The hip joint of a powered exoskeleton is a fork of two cheeks with a lever turning between them. We need the block that holds the cheeks apart above the lever and stops the lever at both ends of its travel.

Datum: the joint's axis, y rearward, z up, in mm.

- Cheeks: inner faces 18 apart; outline from y = -22, top at z = 66.
- Cheek holes (y, z): 5.5 clearance at (-11, 28) and (10, 56); 6 for dowels at (-11, 56) and (10, 38).
- Lever: 16 thick, hub radius 14. With the leg straight, its 24 wide neck points down, and its 16 wide crank points rearward, 25 degrees above level.
- Working range: 17 degrees back to 100 forward. Stop the lever 5 degrees beyond each end.
- Keep clear of everything behind y = 22, where the crank's pin swings.
- Load on either stop: 85 N m.
- Ten a year.

The lever already has two flat flanks, so the block's underside can be both stops. One face lies where the crank's flank arrives at 22 degrees back, the other where the neck's flank arrives at 105 forward. Flat meets flat, and no separate stop pins are needed.

The forward stop is the smaller, about 14 × 16 mm. At a mean arm of 19 mm, 85 N m press on it with 4.5 kN, or 20 MPa. That is low for 7075-T6, and leaves room for a knock.

Between the two faces a 17 mm radius clears the hub by 3 mm. The block ends at y = 21, short of the crank's pin.

It is milled from billet, 18 mm thick. Two M5 threads run right through, so each cheek is screwed on from its own side. Two 6 mm dowel bores, 0.02 under size, hold pressed dowels that line the cheeks up.

The model, in build123d:

```python
"""Hip bridge."""

from build123d import *

FLEXION = 100
HIP_EXTENSION = 17
OVERRUN = 5
CRANK_UP = 25
NOSE_R = 22
BRACKET_TOP = 66
BRACKET_R = 8
FORK_X = 9
BOSS_Y = 21
HUB_ROOM = 17
BRIDGE_SCREWS, BRIDGE_DOWELS = [(-11, 28), (10, 56)], [(-11, 56), (10, 38)]
NECK_W = 24
CRANK_W = 16
ROD_D = 18
ROD_PLAY = 0.08
SPIGOT_L = 50
SPIGOT_ROOT = 4
SPIGOT_SCREWS = [24, 38]
TUBE_FOOT = BRACKET_TOP + SPIGOT_ROOT
PRESS = 0.02
LEAD_IN = 0.5
UP, DOWN = (Align.CENTER, Align.CENTER, Align.MIN), (Align.CENTER, Align.CENTER, Align.MAX)


def facing(point, way):
    """A place whose z axis points that way."""
    return Location(Plane(point, z_dir=way))


def holes(points, out, d, depth, lead_in=0):
    """Holes that enter at points of a face which looks toward out."""
    with Locations(*[facing(p, out) for p in points]):
        Cylinder(d / 2, depth, align=DOWN, mode=Mode.SUBTRACT)
        if lead_in:
            Cone(d / 2 - lead_in, d / 2 + lead_in, 2 * lead_in, align=DOWN, mode=Mode.SUBTRACT)


def corners_at(sketch, *points):
    return [sketch.vertices().sort_by_distance((*p, 0))[0] for p in points]


def add_spigot(width):
    """The peg that a leg tube is clamped on, with two cross threads and a round root, on a block of that width."""
    r = (ROD_D - ROD_PLAY) / 2
    with BuildPart(mode=Mode.PRIVATE) as peg:
        with BuildSketch(Plane.XZ):
            Polygon((0, 0), (r + SPIGOT_ROOT, 0), (r + SPIGOT_ROOT, SPIGOT_ROOT), (r, SPIGOT_ROOT), (r, SPIGOT_L - 1), (r - 1, SPIGOT_L), (0, SPIGOT_L), align=None)
            with Locations((r + SPIGOT_ROOT, SPIGOT_ROOT)):
                Circle(SPIGOT_ROOT, mode=Mode.SUBTRACT)
        revolve(axis=Axis.Z)
        Box(width, 2 * ROD_D, SPIGOT_L, align=UP, mode=Mode.INTERSECT)
    with Locations((0, 0, BRACKET_TOP)):
        add(peg.part)
    holes([(ROD_D / 2, 0, TUBE_FOOT + z) for z in SPIGOT_SCREWS], (1, 0, 0), 5, ROD_D)


rear_stop = HIP_EXTENSION + OVERRUN
spigot = False

with BuildPart() as block:
    with BuildSketch(Plane.YZ) as side:
        Polygon((-NOSE_R, 0), (BOSS_Y, 0), (BOSS_Y, BRACKET_TOP), (-NOSE_R, BRACKET_TOP), align=None)
        fillet(corners_at(side, (-NOSE_R, BRACKET_TOP)), BRACKET_R)
        Circle(HUB_ROOM, mode=Mode.SUBTRACT)
        for angle, width, way in ((CRANK_UP + rear_stop, CRANK_W, 1), (270 - FLEXION - OVERRUN, NECK_W, -1)):
            with Locations(Rot(0, 0, angle) * Pos(0, way * width / 2)):
                Rectangle(60, 60, align=(Align.MIN, Align.MAX if way > 0 else Align.MIN), mode=Mode.SUBTRACT)
    extrude(amount=FORK_X, both=True)
    holes([(FORK_X, y, z) for y, z in BRIDGE_SCREWS], (1, 0, 0), 5, 2 * FORK_X)
    holes([(FORK_X, y, z) for y, z in BRIDGE_DOWELS], (1, 0, 0), 6 - PRESS, 2 * FORK_X, lead_in=LEAD_IN)
    if spigot:
        add_spigot(2 * FORK_X)

result = block.part
```
